- Keeps a motor's metal can off the copper of the circuit board right beneath it, in a micro servo.
- Datum: the board's front edge and centre line.
- Board: 9.5 mm wide, with live pads under the motor.
- Motor: covers the board from the front edge to 5.5 mm behind it. The gap between can and board is 0.1 mm.
- Two round motor tags, 0.7 mm across, pass down into 0.9 mm board holes, 1.5 mm behind the edge and 3.2 mm each side of the centre line. They are soldered from below.
- 6 V, vibration, a warm motor.
- It must stay put while the board is pushed over the tags.
- 50,000 a year.

Only 0.1 mm separates can and board, so the insulator has to be a film of that thickness, adhesive included. Polyester does this at 6 V and can be die-cut from adhesive sheet, holes and all. The adhesive holds it while the board goes on.

It is as wide as the board, 9.5 mm, and 5.7 mm long, so it reaches 0.2 mm past the rear of the motor and allows for a slightly crooked placing. The two holes are 0.9 mm, the same as those in the board: the tags pass with 0.1 mm a side, and little copper is bared round them. Corners of 0.5 mm radius are less likely to lift than sharp ones.

CAD program (FreeCAD, mm):

```python
"""Insulating film. The origin is the film's middle, on the board's centre line and 2.85 mm behind its front edge; y runs to the rear, and z = 0 is the face stuck to the board."""

import FreeCAD as App
import Part
from FreeCAD import Vector

STAGE_1_MODULE, STAGE_1_PINION, STAGE_1_WHEEL = 0.15, 11, 59
STAGE_4_MODULE, STAGE_4_PINION, STAGE_4_WHEEL = 0.3, 9, 31
OUTPUT_Y = 5.5
PIN_Y = OUTPUT_Y - STAGE_4_MODULE * (STAGE_4_PINION + STAGE_4_WHEEL) / 2
MOTOR_Y = PIN_Y - STAGE_1_MODULE * (STAGE_1_PINION + STAGE_1_WHEEL) / 2
MOTOR_TAG_PITCH = 6.4
FILM = 0.1
BOARD_WIDTH = 9.5
BOARD_FRONT_Y = -7.25
TAG_HOLE_D = 0.9
TAG_PLACES = [(i * MOTOR_TAG_PITCH / 2, MOTOR_Y) for i in (-1, 1)]
INSULATOR_LENGTH, INSULATOR_R = 5.7, 0.5
INSULATOR_Y = BOARD_FRONT_Y + INSULATOR_LENGTH / 2

# covers the board that lies under the motor, pads included, but for 0.2 mm at the tips of its front corners
film = Part.makeBox(BOARD_WIDTH, INSULATOR_LENGTH, FILM, Vector(-BOARD_WIDTH / 2, -INSULATOR_LENGTH / 2, 0))
film = film.makeFillet(INSULATOR_R, [e for e in film.Edges if abs(e.Length - FILM) < 1e-6])
for x, y in TAG_PLACES:
    film = film.cut(Part.makeCylinder(TAG_HOLE_D / 2, FILM + 2, Vector(x, y - INSULATOR_Y, -1)))

result = film
Part.show(result)
```
